- Stiffens a 3 mm aluminium lid, 358 wide, that carries an antenna boom.
- Datum: lid's underside above the robot's axle, at mid-width; x forward, z up, in mm.
- The boom's carriage stands on the lid at x -57. Four M4 screws, 26 x 26 apart, come up through lid and girder.
- The lid is bolted down at x -70 and 339, y ±88; at x 121 and 173, y ±166; and at x 12 and 86, y 166.
- The opening below it: y ±58 from x -84 to -54, then y ±106 to x 280.
- Cables lie from z -26 downwards.
- The antenna sits 490 behind the carriage. Static moment 5.3 N m, three times that on bumps.
- What counts is that the antenna doesn't nod.
- 200 a year.

The lid is strong enough but soft. A 3 mm plate has 358 x 3³ / 12 = 805 mm⁴. Even if the bolts at x 121 held its whole width, 191 ahead of the rear ones, the boom would tilt it by 5300 x 191 / (3 x 70000 x 805) = 0.006 rad and drop the antenna 3 mm.

A channel of 2 mm 5052, 56 wide and 24 deep, has about 10,700 mm⁴, thirteen times as much. It is laser cut, folded twice and welded under the lid with its legs down. At 24 deep it stays 2 clear of the cables.

It runs from x -80 to 274, inside the opening. The moment enters at the carriage and falls towards the front, so the legs keep their full depth to x 0 and then taper to 13.

The carriage's screws pass through 5 mm holes, 1 mm oversize, because welding shifts the pattern.

The part in CadQuery (millimetres):

```python
"""Boom girder. A channel under the hatch that takes the boom's moment from its carriage."""

import cadquery as cq

SHEET = 2
BEND_R = {SHEET: 2}
LOOSE = {4: 5, 5: 6.5, 6: 7.5, 8: 10}  # holes whose pattern spans bends or welds
GIRDER, GIRDER_HALF, GIRDER_DEPTH = (-80, 274), 28, (24, 13)
CARRIAGE_HOLES = 26
BOOM_CARRIAGE_X = -57

(rear, front), half, (deep, shallow) = GIRDER, GIRDER_HALF, GIRDER_DEPTH
inner = half - SHEET
r_in = BEND_R[SHEET]
r_out = r_in + SHEET

# The folded channel, open downwards
channel = (
    cq.Workplane("YZ", origin=(rear, 0, 0))
    .moveTo(half, -deep)
    .lineTo(half, -r_out)
    .tangentArcPoint((half - r_out, 0), relative=False)
    .lineTo(-half + r_out, 0)
    .tangentArcPoint((-half, -r_out), relative=False)
    .lineTo(-half, -deep)
    .lineTo(-inner, -deep)
    .lineTo(-inner, -SHEET - r_in)
    .tangentArcPoint((-inner + r_in, -SHEET), relative=False)
    .lineTo(inner - r_in, -SHEET)
    .tangentArcPoint((inner, -SHEET - r_in), relative=False)
    .lineTo(inner, -deep)
    .close()
    .extrude(front - rear)
)

# Its side view, shallower towards the front
side = (
    cq.Workplane("XZ", origin=(0, half, 0))
    .polyline([(rear, 0), (rear, -deep), (0, -deep), (front, -shallow), (front, 0)])
    .close()
    .extrude(2 * half)
    .edges("|Y and (<X or >X) and (not >Z)")
    .fillet(4)
)

carriage_screws = (
    cq.Workplane("XY", origin=(BOOM_CARRIAGE_X, 0, 0))
    .rarray(CARRIAGE_HOLES, CARRIAGE_HOLES, 2, 2)
    .circle(LOOSE[4] / 2)
    .extrude(-3)
)

result = channel.intersect(side).cut(carriage_screws)
```
